We need a stop that keeps a steerable drive unit from winding up its cables; 300 a year. It hangs from the fixed inner ring of the swivel bearing. Datum: the bearing's axis and the ring's underside.

The ring has a 25 mm bore and six M3 threads on a 35 mm circle, at 42 degrees and every 60 on. The M4 threads between them belong to the vehicle. Round this part turns a gear with a 45 mm bore. In it a way 61 mm across runs down to 4 mm below the datum, blocked by a lug from 227 to 277 degrees. The unit must turn 135 degrees each way from straight ahead, then stop against up to 90 N m.

Cables and plugs need a 22.7 mm passage. From 3.5 mm down, a cable tie's head sweeps a 24 mm circle. A bar ends the room 8 mm down.

The stop has to catch 90 N m inside a way only 4 mm deep, so it is steel: C45, turned as a flanged ring whose flange is then milled away except for the dog. The way leaves 310 degrees, and 270 of travel leaves a dog of 40 degrees, centred at 72.

The dog is 3.4 mm thick, with 0.3 mm of play above and below. It meets the lug at about 26 mm radius with 90 / 0.026 = 3.5 kN. Its root, 15.4 mm long, shears at 3,500 / (15.4 × 3.4) = 67 MPa.

A 24.97 mm spigot, 2.5 mm high, enters the bearing's bore and takes the side force. The six M3 screws and retaining compound hold the torque; the heads are sunk from below. The bore is 23 mm for the plugs, and opens to 27 mm lower down to clear the tie's head. The 44 mm hub turns free in the gear's 45 mm bore.

CAD program (FreeCAD, mm):

```python
"""Stop dog. A ring under the bearing's inner ring, whose dog meets the ring gear's lug and keeps the cables from winding up.
Its spigot takes the blow's side force."""

import math
import FreeCAD as App
import Part
from FreeCAD import Vector


def polar(radius, angle):
    return Vector(radius * math.cos(math.radians(angle)), radius * math.sin(math.radians(angle)), 0)


def ring_of(radius, count, start=0):
    return [polar(radius, start + 360 * k / count) for k in range(count)]


CLEARANCE = {2.5: 2.7, 3: 3.4, 4: 4.5, 5: 5.5}
COUNTERBORE = {3: (6, 3.2), 4: (8, 4.5)}  # diameter, depth
LEAD_IN = 0.3
FIT = 0.03
SWIVEL_BORE = 25
VEHICLE_R, VEHICLE_PHASE = 17.5, 12
VEHICLE_M3 = ring_of(VEHICLE_R, 6, VEHICLE_PHASE + 30)
LUG_R = 1.6
DOG_SPAN, DOG_D, DOG_T, DOG_PLAY = 40, 60, 3.4, 0.3
DOG_FROM = VEHICLE_PHASE + 60 - DOG_SPAN / 2
DOG_HUB_D, DOG_HUB_T, DOG_SPIGOT_H, DOG_BORE, DOG_RECESS_D, DOG_RECESS = 44, 7, 2.5, 23, 27, 5


def chamfered(profile):
    """The corners of a half section (r, z), where a third number is the chamfer at that corner."""
    points = []
    for before, corner, after in zip(profile[-1:] + profile[:-1], profile, profile[1:] + profile[:1]):
        if len(corner) == 2:
            points.append(corner)
            continue
        for other in (before, after):
            share = corner[2] / math.dist(corner[:2], other[:2])
            points.append(tuple(a + (b - a) * share for a, b in zip(corner[:2], other[:2])))
    return points


def half_section(profile):
    points = [Vector(r, 0, z) for r, z in chamfered(profile)]
    return Part.Face(Part.makePolygon(points + points[:1]))


def rounding(start, end, centre):
    """The short arc of radius LUG_R from start to end."""
    towards = (start + end) * 0.5 - centre
    return Part.Arc(start, centre + towards * (LUG_R / towards.Length), end)


def dog_outline():
    """The dog outside the hub, with its tip and root corners rounded."""
    hub_r, tip_r = DOG_HUB_D / 2, DOG_D / 2
    first, last = DOG_FROM, DOG_FROM + DOG_SPAN
    middle = (first + last) / 2

    # Centres of the roundings, and where they meet the dog's straight sides
    root_centre, tip_centre = hub_r + LUG_R, tip_r - LUG_R
    root_turn = math.degrees(math.asin(LUG_R / root_centre))
    tip_turn = math.degrees(math.asin(LUG_R / tip_centre))
    side_from = math.sqrt(root_centre ** 2 - LUG_R ** 2)
    side_to = math.sqrt(tip_centre ** 2 - LUG_R ** 2)

    hub_first, hub_last = polar(hub_r, first - root_turn), polar(hub_r, last + root_turn)
    tip_first, tip_last = polar(tip_r, first + tip_turn), polar(tip_r, last - tip_turn)
    curves = [
        rounding(hub_first, polar(side_from, first), polar(root_centre, first - root_turn)),
        Part.LineSegment(polar(side_from, first), polar(side_to, first)),
        rounding(polar(side_to, first), tip_first, polar(tip_centre, first + tip_turn)),
        Part.Arc(tip_first, polar(tip_r, middle), tip_last),
        rounding(tip_last, polar(side_to, last), polar(tip_centre, last - tip_turn)),
        Part.LineSegment(polar(side_to, last), polar(side_from, last)),
        rounding(polar(side_from, last), hub_last, polar(root_centre, last + root_turn)),
        Part.Arc(hub_last, polar(hub_r, middle), hub_first)]
    return Part.Face(Part.Wire([curve.toShape() for curve in curves]))


STOP_DOG_PROFILE = [
    (DOG_BORE / 2, DOG_SPIGOT_H, LEAD_IN), ((SWIVEL_BORE - FIT) / 2, DOG_SPIGOT_H, LEAD_IN), ((SWIVEL_BORE - FIT) / 2, 0),
    (DOG_HUB_D / 2, 0), (DOG_HUB_D / 2, -DOG_HUB_T, LEAD_IN),
    (DOG_RECESS_D / 2, -DOG_HUB_T, LEAD_IN), (DOG_RECESS_D / 2, DOG_RECESS - DOG_HUB_T), (DOG_BORE / 2, DOG_RECESS - DOG_HUB_T, 0.5)]

hub = half_section(STOP_DOG_PROFILE).revolve(Vector(0, 0, 0), Vector(0, 0, 1), 360)
lug = dog_outline().extrude(Vector(0, 0, DOG_T)).translated(Vector(0, 0, -DOG_PLAY - DOG_T))
dog = hub.fuse(lug).removeSplitter()

for place in VEHICLE_M3:
    base = place + Vector(0, 0, -DOG_HUB_T)
    dog = dog.cut(Part.makeCylinder(COUNTERBORE[3][0] / 2, COUNTERBORE[3][1], base))
    dog = dog.cut(Part.makeCylinder(CLEARANCE[3] / 2, DOG_HUB_T + 1, base))

result = dog
Part.show(result)
```
